A plasma cutting table rests its sheet on two welded stands. In each stand, three parallel members run lengthwise, 740 mm apart, and carry the slotted plates that hold the slats. This is one of those members.

- It is welded between two cross tubes, 100 mm high, whose facing sides are 1,475 mm apart.
- Its top must be level with the cross tubes' tops. A 6 mm thick upright plate is welded along its centre line.
- The middle member takes the most: 2,170 N, spread over its length. A sheet set down hard can triple that.
- Slag and sparks fall past it, and the stand is powder coated after welding.
- Hands reach the ends before welding.
- 360 a year.

The load is a long, even one, so height matters more than width. I saw the piece from 50 x 100 x 3 mm S235 tube, 1,475 mm long. Its height equals that of the cross tubes, so tops and undersides line up without packing.

At rest the middle one sees 2,170 N x 1.475 m / 8 = 400 N m of bending, or about 20 MPa, and sags 0.4 mm. A triple blow gives 60 MPa, far below the 235 MPa yield. A 50 x 50 tube of the same wall would sag about five times as much.

Square saw cuts are all that the welds need. Both ends are closed by the cross tubes, so a 6 mm hole in the middle of the underside lets the air out during welding. It faces down, away from falling slag. The outer edges of both ends are broken by 0.3 mm for handling.

The model, in build123d:

```python
"""Bed stringer."""

from build123d import *

UP = (0, 0, 1)
DOWN = (0, 0, -1)
RIGHT = (1, 0, 0)
EDGE_BREAK = 0.3  # brushed onto cut edges that a hand meets, where the piece is too large or limp for the tumbler
CROSS_TUBE = (50, 100, 3, 6)
VENT = 6  # lets the air out of a tube that is welded shut
SLAT_PITCH = 52.5
SLATS_A_STAND = 30
STAND_LENGTH = SLATS_A_STAND * SLAT_PITCH


def facing(point, way):
    """A place whose z axis points that way; if that is level, its y axis points up."""
    return Location(Plane(origin=point, x_dir=RIGHT if way[2] else Vector(UP).cross(Vector(way)), z_dir=way))


def holes(d, depth, way, points):
    """Holes in the piece being built, from points on a face that looks that way."""
    with Locations(*[facing(p, way) for p in points]):
        Cylinder(d / 2, depth, align=(Align.CENTER, Align.CENTER, Align.MAX), mode=Mode.SUBTRACT)


def tube_section(w, h, wall, r):
    with BuildSketch() as section:
        RectangleRounded(w, h, r)
        RectangleRounded(w - 2 * wall, h - 2 * wall, r - wall, mode=Mode.SUBTRACT)
    return section.sketch


def break_ends(tube, axis):
    """The outer edges of both sawn ends of the tube being built."""
    chamfer([edge for end in tube.faces().filter_by(axis) for edge in end.outer_wire().edges()], EDGE_BREAK)


with BuildPart() as tube:
    extrude(Plane.XZ * tube_section(*CROSS_TUBE), amount=STAND_LENGTH / 2 - CROSS_TUBE[0], both=True)
    break_ends(tube, Axis.Y)
    holes(VENT, CROSS_TUBE[2], DOWN, [(0, 0, -CROSS_TUBE[1] / 2)])

result = tube.part
```
